The earthed cover round the live cathode of a sputter gun keeps the discharge on the target. Users take it off by hand at every target change. 200 are needed a year.

Datum: the seating step on the gun's base, with distances measured forward.
- The base, of 304L stainless, carries a male M84 x 1 thread from 2 to 8 mm. The step round it is 85 mm across.
- The live clamp ring is 80 mm across and reaches from 18.95 to 60.95 mm. Its front opening is 48 mm.
- Keep 1 to 2 mm to the live ring, at the side and in front, and cover its front edge from the plasma.
- Leave the target open.
- The outside may be 95 mm across at most.
- Loads: 100 N by hand, sideways at the front.
- Environment: vacuum to 1e-7 mbar, argon plasma, metal deposits that are blasted off.

The gap sets nearly every size. A bore of 83 mm leaves 1.5 mm round the 80 mm ring. The front lip starts 62.5 mm from the seat, which leaves 1.55 mm ahead of it. The 47 mm aperture overlaps the ring's 48 mm opening by 0.5 mm all round.

It is turned from 304 stainless, which stands plasma, blasting and vacuum. With an outside of 86 mm the wall is 1.5 mm, and 1 mm beside the M84 thread, so it is held in soft jaws. Stress does not decide that wall: 100 N at 64.5 mm gives about 1 MPa in the thin section.

The thread bore runs 9 mm deep, 1 mm past the end of the base, so the rear edge seats on the step before the thread bottoms. The lip is 2 mm thick, and its aperture and the outer front edge have 1 mm chamfers.

A bare thread would gall, as 304 turned dry on the base's 304L does, so it has a vacuum dry film of tungsten disulphide. Tighten it by finger only, and mask it when deposits are blasted off.

A smooth outside would give the hand little hold, so a 24 mm long knurl is pressed round it, ahead of the thread, before the bore is cut. With a pitch of 1 mm it raises the 86 mm by about 0.5 mm, well within the 95 mm allowed.

The model, in CadQuery:

```python
"""Shield.

The front face is at z = 0. The rear edge, which seats on the base's step, is at z = 64.5, so z runs backward from the front.
The knurl, 24 long and ahead of the thread, is pressed on the lathe and not drawn.
"""

import cadquery as cq

SHIELD_D = 86
SHIELD_L = 64.5
SHIELD_BORE, SHIELD_LIP, APERTURE = 83, 2, 47
SHIELD_THREAD = 84  # M84 x 1, with a dry film of tungsten disulphide
FINE_PITCH = 1
BASE_RIM = 3
BASE_SEAM = 1
BASE_T = 12
BASE_SHOULDER = BASE_T - BASE_RIM - BASE_SEAM

result = (
    cq.Workplane("XY")
    .circle(SHIELD_D / 2)
    .circle(APERTURE / 2)
    .extrude(SHIELD_L)
    .faces("<Z")
    .chamfer(1)
    .faces(">Z")
    .edges(cq.selectors.RadiusNthSelector(-1))
    .chamfer(0.2)
    .faces(">Z")
    .workplane()
    .cboreHole(SHIELD_BORE, SHIELD_THREAD, BASE_SHOULDER + FINE_PITCH, SHIELD_L - SHIELD_LIP)
)
```
